This is the rear half of a splash-proof cover (IP54) over an actuator's crosswise motor; the front half meets it at x = 62 for good, and the joined cover must go on and off over the fitted motor. With x forward from the rear pin, y along the motor and z up from the rod's axis, the rim meets a foam seal at y = 21, from x = 17.5 and from z = -47.5 to 54.5, with 13 mm corners. The motor is 58 mm in diameter, from y = 36 to 151, about x = 60, z = 32; two M3 threaded ears face rearward at x = 30.65, y = 40, z = 10.5 and -12.5, and an M12 cable gland sits on the joint line at y = 68, z = -29, pointing outward and down. 20,000 a year.

The motor's top is at z = 61, above the opening, whose top edge inside the wall is at 51.5. A one-piece cover would trap its mould core behind that step, which is why it is split along the motor. Each half is moulded in PC-ABS with a 3 mm wall, which thins to 2.1 mm where the roof rises and under the grooves.

The roof rises to 65.5 mm past the housing. To pass the motor, the joined cover is lifted 10 mm, so the two ribs inside are cut with slots that are 10 mm longer than the motor's outline and 0.5 mm clear of it.

A lip 1 mm thick and 2 mm long along the joint enters the front half and lines the two up for cementing. Two bosses reach in to the ears, with 7.6 mm wells for the screw heads. Half of the gland's 12.2 mm hole lies in the sloping underside, where the wall is thinned to 1.9 mm for a flat locknut seat. Six shallow grooves run across the roof and the underside.

CAD program (build123d, mm):

```python
"""Motor cover rear."""

import functools
import math
from build123d import *

HALF = 20
DRAFT = 1
EAR_Y = 40
EAR_Z = (10.5, -12.5)
EAR_FACES = (30.5, 93.5)
EAR_LEAD_IN = 0.8
WELL_D = 7.6
WELL_FLOOR = 2.4
GEAR_X, CENTRES = 60, 32
MOTOR_D = 58
RIM_Y = HALF + 1
COVER = (17.5, 99, -47.5, 54.5)  # x0, x1, z0, z1 at the rim
COVER_REAR_R, COVER_FRONT_R = 13, 4
CROWN = 1.5
TOWER_HALF, TOWER_LOW, TOWER_HIGH, TOWER_R, TOWER_END, TOWER_END_R, MOTOR_WALL = 37, -11, 65.5, 15, 158, 12, 3
SEAM_X = COVER[1] - TOWER_HALF
OVERHANG, SLOPE = (23, 34), (60, 76)  # y where the top rises, and where the underside does
BAND_START, BAND_PITCH, BAND_COUNT, BAND_DEPTH = 78, 5.5, 6, 0.9
LAP_T, LAP_L, LAP_PLAY = 1, 2, 0.3  # the lap that lines up the motor cover's halves
CRADLES, COVER_LIFT = (84, 128), 10  # the motor cover is lifted this far to pass over the motor
GLAND_HOLE = 12.2
GLAND_WALL = 2
GLAND_SEAT = 22.5
SLOPE_ANGLE = math.atan2(TOWER_LOW - COVER[2], SLOPE[1] - SLOPE[0])
GLAND_AT = Vector(SEAM_X, sum(SLOPE) / 2, (COVER[2] + TOWER_LOW) / 2)
GLAND_WAY = Vector(0, math.sin(SLOPE_ANGLE), -math.cos(SLOPE_ANGLE))


def lean(length, angle=DRAFT):
    return abs(length) * math.tan(math.radians(angle))


def across(y):
    """The plane of x and z at y."""
    return Plane(origin=(0, y, 0), x_dir=(1, 0, 0), z_dir=(0, -1, 0))


def peg(at, way, d, length, draft=0.0):
    """A round boss or hole that starts d wide and narrows by its draft."""
    base, change = Plane(origin=at, z_dir=way), lean(length, draft)
    return Solid.make_cone(d / 2, d / 2 - change, length, base) if draft else Solid.make_cylinder(d / 2, length, base)


def prism(plane, points, reach=300):
    """An outline drawn out to both sides of its plane."""
    with BuildPart() as block:
        with BuildSketch(plane):
            with BuildLine():
                Polyline(*points, close=True)
            make_face()
        extrude(amount=reach, both=True)
    return block.part


def turned(points):
    """An outline of (radius, z) revolved about z."""
    with BuildPart() as body:
        with BuildSketch(Plane.XZ):
            with BuildLine():
                Polyline(*points, close=True)
            make_face()
        revolve(axis=Axis.Z)
    return body.part


def motor_cover_section(side, y, width, z0, z1, low_r, high_r):
    drop = lean(width, CROWN)
    with BuildSketch(across(y)) as shape:
        with BuildLine():
            Polyline((SEAM_X, z0), (SEAM_X + side * width, z0 + drop), (SEAM_X + side * width, z1 - drop), (SEAM_X, z1), close=True)
        make_face()
        low, high = shape.vertices().group_by(Axis.X)[0 if side < 0 else -1].sort_by(Axis.Y)
        fillet(low, low_r)
        fillet(shape.vertices().sort_by_distance(high.center())[0], high_r)
    return shape.sketch


@functools.cache
def motor_cover_body(side, inset, start=RIM_Y):
    """The rear (-1) or front (1) half of the motor cover's skin, or the room that lies inset inside it."""
    low, high, shift = TOWER_LOW, TOWER_HIGH, 0.65 * inset
    base, base_r = abs(COVER[side > 0] - SEAM_X), COVER_FRONT_R if side > 0 else COVER_REAR_R
    rows = [  # y, width, underside, top, lower and upper corner
        (start, base, COVER[2], COVER[3], base_r, base_r),
        (OVERHANG[0], base, COVER[2], COVER[3], base_r, base_r),
        (OVERHANG[1], TOWER_HALF, COVER[2], high, COVER_REAR_R, TOWER_R),
        (SLOPE[0] - shift, TOWER_HALF, COVER[2], high, COVER_REAR_R, TOWER_R),
        (SLOPE[1] - shift, TOWER_HALF, low, high, TOWER_R, TOWER_R),
    ]
    for k in range(0 if inset else BAND_COUNT):
        for step, depth in ((0, 0), (1.2, BAND_DEPTH), (2, BAND_DEPTH), (4.2, 0)):
            rows.append((BAND_START + k * BAND_PITCH + step, TOWER_HALF, low + depth, high - depth, TOWER_R, TOWER_R))
    rows.append((TOWER_END + 2, TOWER_HALF, low, high, TOWER_R, TOWER_R))
    end = TOWER_END - inset
    with BuildPart() as body:
        loft([motor_cover_section(side, y, w - inset, z0 + inset, z1 - inset, a - inset, b - inset) for y, w, z0, z1, a, b in rows], ruled=True)
        add(prism(Plane.XY, [(SEAM_X - side * 50, end + lean(50)), (SEAM_X + side * 50, end - lean(50)), (SEAM_X + side * 50, TOWER_END + 10),
                             (SEAM_X - side * 50, TOWER_END + 10)]), mode=Mode.SUBTRACT)
        fillet([e for e in body.faces().sort_by(Axis.Y)[-1].edges() if abs(e.center().X - SEAM_X) > 1], TOWER_END_R - inset)
    return body.part


def seam_face(side, inset, start=RIM_Y):
    return motor_cover_body(side, inset, start).faces().sort_by(Axis.X)[-1 if side < 0 else 0]


def screw_wells(side):
    """The wells of the screw heads in one half of the motor cover, with their holes."""
    seats = [(EAR_FACES[side > 0] + side * WELL_FLOOR, EAR_Y, z) for z in EAR_Z]
    return [peg(at, (side, 0, 0), WELL_D, 5, -0.6) + peg(at, (-side, 0, 0), 3.2, WELL_FLOOR) for at in seats]


def gland_hole():
    return peg(GLAND_AT + GLAND_WAY * 2, -GLAND_WAY, GLAND_HOLE, 8)


@functools.cache
def motor_cover_half(side):
    wall_x, boss_r = SEAM_X + side * TOWER_HALF, WELL_D / 2 + 1.8
    boss = turned([(0, 0), (boss_r - EAR_LEAD_IN, 0), (boss_r, EAR_LEAD_IN), (boss_r + lean(9), 9), (0, 9)])
    with BuildPart() as cradles:
        add([prism(Plane.XY, [(wall_x, y - 0.95), (wall_x, y + 0.95), (SEAM_X + side * 18, y + 0.7), (SEAM_X + side * 18, y - 0.7)]) for y in CRADLES])
        add(prism(across(0), [(wall_x, CENTRES - 19), (wall_x, CENTRES + 19), (SEAM_X, CENTRES + 16), (SEAM_X, CENTRES - 16)]), mode=Mode.INTERSECT)
        with BuildSketch(across(0)):
            with Locations((GEAR_X, CENTRES - COVER_LIFT / 2)):
                SlotCenterToCenter(COVER_LIFT, MOTOR_D + 1, rotation=90)
        extrude(amount=-TOWER_END, mode=Mode.SUBTRACT)
    with BuildPart() as fittings:
        add(cradles.part)
        add([Plane(origin=(EAR_FACES[side > 0], EAR_Y, z), z_dir=(side, 0, 0)) * boss for z in EAR_Z])
        add(motor_cover_body(side, MOTOR_WALL / 2), mode=Mode.INTERSECT)
    with BuildPart() as half:
        add(motor_cover_body(side, 0))
        add(motor_cover_body(side, MOTOR_WALL, 0), mode=Mode.SUBTRACT)
        if side < 0:
            extrude(seam_face(side, MOTOR_WALL - LAP_T) - seam_face(side, MOTOR_WALL, 0), amount=LAP_L, dir=(1, 0, 0))
        else:
            extrude(seam_face(side, MOTOR_WALL - LAP_T - LAP_PLAY, 0), amount=LAP_L + LAP_PLAY, dir=(1, 0, 0), mode=Mode.SUBTRACT)
        add(fittings.part)
        add([*screw_wells(side), gland_hole()], mode=Mode.SUBTRACT)
        add([peg(GLAND_AT, -GLAND_WAY, GLAND_SEAT, 5) & motor_cover_body(way, GLAND_WALL - 0.1) for way in (-1, 1)], mode=Mode.SUBTRACT)  # locknut's seat
    return half.part


result = motor_cover_half(-1)
```
